Two vacuum hoses in one conduit loop round a robot's wrist and down to a rotary union under it. The conduit has to be held at one point ahead of the union so that it can't touch the turning tool flange.

Datum: the upper of two M8 threads in the union's fixed body; forward and up are positive.
- The second thread is 24 mm below the first. Both are in one flat, upright face.
- Hose clip: one M8 screw, 107 mm forward and 126 mm up, its seat 8 mm out from that face. It holds the conduit upright, with its centre 39 mm ahead of the screw and 27 mm out from the seat.
- The turning flange above is 280 mm across. Its axis is 108 mm behind the datum, and it fills the height from 73 to 126 mm.
- Hose forces: snatches of up to 200 N, also sideways.
- Wet press shop; 300 a year.

All three screws lie in parallel planes 8 mm apart, so a flat 8 mm plate does it without a bend. It is laser cut from S235 and powder coated.

The straight line to the clip would run close under the flange's rim. The bar instead leaves the screws forwards and upwards at about 45°, then turns straight up outside the rim. Its inner edge passes the flange's lower corner at about 35 mm.

The arm is 30 mm wide. The worst load is a sideways snatch, across the thin direction. It acts on the conduit, 146 mm ahead of the upper screw and 126 mm above it, so at a lever of 193 mm: 200 N × 193 mm = 38.6 N·m on 30 × 8²/6 = 320 mm³, about 121 MPa. S235 takes that with a factor of 1.9.

The two fixing holes are 9 mm. The clip's hole is tapped M8 through the plate, so no nut has to be held behind it. The bar is tumbled before coating, so no sharp edge is left near the hose.

CAD program (CadQuery, mm):

```python
"""Guide bar, drawn flat with x forward and y up.

The datum, the upper fixing screw, is at (398, -388). The face at z = 8 lies on the union, and the hose clip sits on the face at z = 0.
"""

import cadquery as cq

FLANGE_X = 290
CLEARANCE = {3: 3.4, 4: 4.5, 5: 5.5, 6: 6.6, 8: 9, 10: 11, 12: 13.5, 16: 17.5, 20: 22, 24: 26}
HOSE_GUIDE = (505, -262)
BRACKET_T = 8

GUIDE_BAR_SCREWS = [(FLANGE_X + 108, -388), (FLANGE_X + 108, -412)]

(x0, z0), (x1, z1) = GUIDE_BAR_SCREWS
shape = [(x1 - 15, z1 - 15), (x1 + 15, z1 - 15), (HOSE_GUIDE[0] + 15, HOSE_GUIDE[1] - 55), (HOSE_GUIDE[0] + 15, HOSE_GUIDE[1] + 15),
         (HOSE_GUIDE[0] - 15, HOSE_GUIDE[1] + 15), (HOSE_GUIDE[0] - 15, HOSE_GUIDE[1] - 42), (x0 + 25, z0 + 15), (x0 - 15, z0 + 15)]

result = (
    cq.Workplane("XY")
    .polyline(shape).close()
    .extrude(BRACKET_T)
    .edges("|Z").fillet(8)
    .faces(">Z").workplane(origin=(0, 0, BRACKET_T))
    .pushPoints(GUIDE_BAR_SCREWS).hole(CLEARANCE[8])
    .pushPoints([HOSE_GUIDE]).hole(8)  # clip screw
)
```
